- A soft, dark wrap behind the tool of a robot arm. It cushions knocks and hides most of an opening in the housing under it.
- Datum: the tool's axis z, from the centre about which the tool tilts.
- Housing: a 152 mm cylinder from z = 30, where it has a shoulder, to z = 61. The opening spans z = 33 to 57 on the -y side.
- One drive lies behind, toward -x, 89 mm wide, and swings past the housing.
- A second drive, 80 mm across, stands out along -y with its axis at z = 0.
- Everything must stay within 108 mm of the centre, since a ring swings round it.
- It may not touch the tool, which starts at z = 83: a force sensor lies between.
- Indoors, with dust and drips. Three needed each year.

The wrap has to be soft and light, so it is a strip of foam sheet. A laser cuts it flat, a warm form sets it round, and adhesive holds it on the housing. No mould or cutting die is needed.

It is 12 mm thick and 30 wide, from the shoulder at z = 30 to z = 60. That leaves 23 mm to the tool, so nothing bridges the force sensor. Its outer corner lies √(88² + 60²) = 106.5 mm from the centre, just inside the ring's 108.

It goes round 270 degrees and is open toward -x. Its ends stand at least 53 mm from the middle plane, clear of the drive's 44.5.

On the -y side a notch, 48 degrees long, rises to z = 42 and passes the second drive, which reaches z = 40.

The part in CadQuery (millimetres):

```python
"""Neck band. A thick strip of foam, wrapped round the housing behind the tool."""

import cadquery as cq

BAND_SEAT, BAND_T, BAND_Z = 152, 12, (30, 60)  # the black wrap behind the tool
BAND_SPAN, BAND_NOTCH, BAND_NOTCH_Z = 270, 48, 42  # it ends on both sides of the drive toward -x, and is notched over the one along -y (span and notch in degrees, then the notch's top in mm)
NOSE_D = 78


def spun(outline):
    """The section of a body of revolution about z, from its (radius, z) outline."""
    return cq.Workplane("XZ").polyline(outline).close()


def annulus(bore, d, z0, z1):
    return spun([(bore / 2, z0), (d / 2, z0), (d / 2, z1), (bore / 2, z1)])


(low, top), d = BAND_Z, BAND_SEAT + 2 * BAND_T
band = (
    annulus(BAND_SEAT, d, low, top)
    .revolve(BAND_SPAN, (0, 0, 0), (0, 1, 0))
    .rotate((0, 0, 0), (0, 0, 1), -BAND_SPAN / 2)
)
notch = (
    annulus(NOSE_D, 2 * d, low, BAND_NOTCH_Z)
    .revolve(BAND_NOTCH, (0, 0, 0), (0, 1, 0))
    .rotate((0, 0, 0), (0, 0, 1), -90 - BAND_NOTCH / 2)
)

result = band.cut(notch)
```
